Design the lid of a quadcopter's electronics bay. A 900 g battery lies on it, on a rubber pad, and presses with up to 45 N at full thrust. A 150 g action camera stands over its nose.

Datum: the frame's centre, in mm, mirrored left and right, nose toward -y.
- It rests on metal nose pieces with M3 threads at (15.5, -89.4) and (13, -67), and on M3 standoffs at (12, -22.7), (12, 28.8) and (11, 87).
- Side panels locate in it from below by tabs 1.9 mm thick and 6 mm long, along y, centred at (16.4, -45), (16.4, 3.8), (16.4, 51.8) and (14, 79).
- A plug housing under the last 9.5 mm before y = 92.5 pushes up with 40 N when the battery is unplugged.
- The plug itself, behind y = 93, must stay free.

Outdoor use; keep it light. Carbon- and glass-fibre sheet can't be cut. Yearly need: 1,500.

Ten screws already support the lid, so it can be thin. The longest span is 58 mm, between the middle and rear standoffs. With 45 N at mid-span and about 21 mm of width left between the openings, the stress is (45 × 58 / 4) / (21 × 2² / 6) = 47 MPa. A 2 mm phenolic laminate carries that, since common grades break at 100 MPa or more, and it is routed without tooling.

The plate is 39 mm wide along the battery. It ends at y = 92.5, just past the rear screws, so the plug housing's push goes almost straight into them and the plug stays clear. At the front, two short prongs reach past the nose screws to y = -100, and the edge between them lies at -95.5.

Eight slots, 2.2 mm wide with round ends, take the panels' tabs with 0.3 mm of play. Three six-sided windows and a pair of slanted ones take out some weight. The upper outer edge is chamfered 0.3 mm.

The model, in CadQuery:

```python
"""Top plate."""

import math
import cadquery as cq

TOP_T = 2
M3_CLEAR = 3.2
INSIDE_R = 1.1  # smallest inside corner of the routed pieces
EDGE = 0.3
FRONT_POST, REAR_POST, TAIL_POST = (12, -22.7), (12, 28.8), (11, 87)
CHEEK_TOP, CHEEK_REAR = (15.5, -89.4), (13, -67)
PLATE_END = 92.5
TOP_EDGE = [(11, -95.5, INSIDE_R), (12, -100, 1), (16.5, -100, 1), (19, -96, 2), (19, -85, 2), (15, -80, 2),
            (19.5, -66, 4), (19.5, 75, 10), (15, PLATE_END, 4)]
TOP_TABS = [(16.4, -45, 6), (16.4, 3.8, 6), (16.4, 51.8, 6), (14, 79, 6)]
TAB_SLOT = 2.2
PAD_EYES = [(-51.2, 7.2, 18), (77.3, 7.2, 18)]  # y, length, width
PAD_CENTRE = (23, 17, 10)
CHEVRON_X, CHEVRON_L, CHEVRON_LEAN = (4, 13), 9, 6
CHEVRONS = [(-43.5, 1), (-20.5, 1), (-2, 1), (40.5, -1), (57, -1)]  # y of the inner front corner, way it leans


def both_sides(half):
    """A whole outline from its +x half."""
    return [*half, *[(-p[0], *p[1:]) for p in reversed(half) if p[0]]]


def pairs(*places):
    return [(side * x, y) for x, y in places for side in (1, -1)]


def profile(corners):
    """A plate-thick piece through corners (u, v, radius)."""
    body = cq.Workplane("XY").polyline([c[:2] for c in corners]).close().extrude(TOP_T)
    for radius in sorted({c[2] for c in corners}):
        places = [c[:2] for c in corners if c[2] == radius]
        body = (
            body.edges("|Z")
            .filter(lambda e: any(math.dist(e.Center().toTuple()[:2], p) < 1e-4 for p in places))
            .fillet(radius)
        )
    return body


def lozenge(at, width, length, radius):
    """A six-sided window, pointed along its longer size."""
    point = 0.45 * min(width, length)
    w, l = width / 2, length / 2
    half = [(0, -l), (w, point - l), (w, l - point)] if length > width else [(point - w, -l), (w - point, -l), (w, 0)]
    return [(at[0] + s * u, at[1] + s * v, radius) for s in (1, -1) for u, v in half]


def chevron(y, lean, side, radius):
    inner, outer = (side * x for x in CHEVRON_X)
    shift = lean * CHEVRON_LEAN
    return [(inner, y, radius), (inner, y + CHEVRON_L, radius), (outer, y + CHEVRON_L + shift, radius), (outer, y + shift, radius)]


plate = profile(both_sides(TOP_EDGE)).faces(">Z").edges().chamfer(EDGE)

for y, length, width in [*PAD_EYES, PAD_CENTRE]:
    plate = plate.cut(profile(lozenge((0, y), width - 2, length - 2, 1.2)))
for side in (1, -1):
    plate = plate.cut(profile(chevron(*CHEVRONS[-1], side, 1.2)))

for x, y, length in TOP_TABS:
    plate = plate.cut(
        cq.Workplane("XY").pushPoints(pairs((x, y))).slot2D(length + TAB_SLOT, TAB_SLOT, 90).extrude(TOP_T)
    )

plate = plate.cut(
    cq.Workplane("XY")
    .pushPoints(pairs(CHEEK_TOP, CHEEK_REAR, FRONT_POST, REAR_POST, TAIL_POST))
    .circle(M3_CLEAR / 2)
    .extrude(TOP_T)
)

result = plate
```
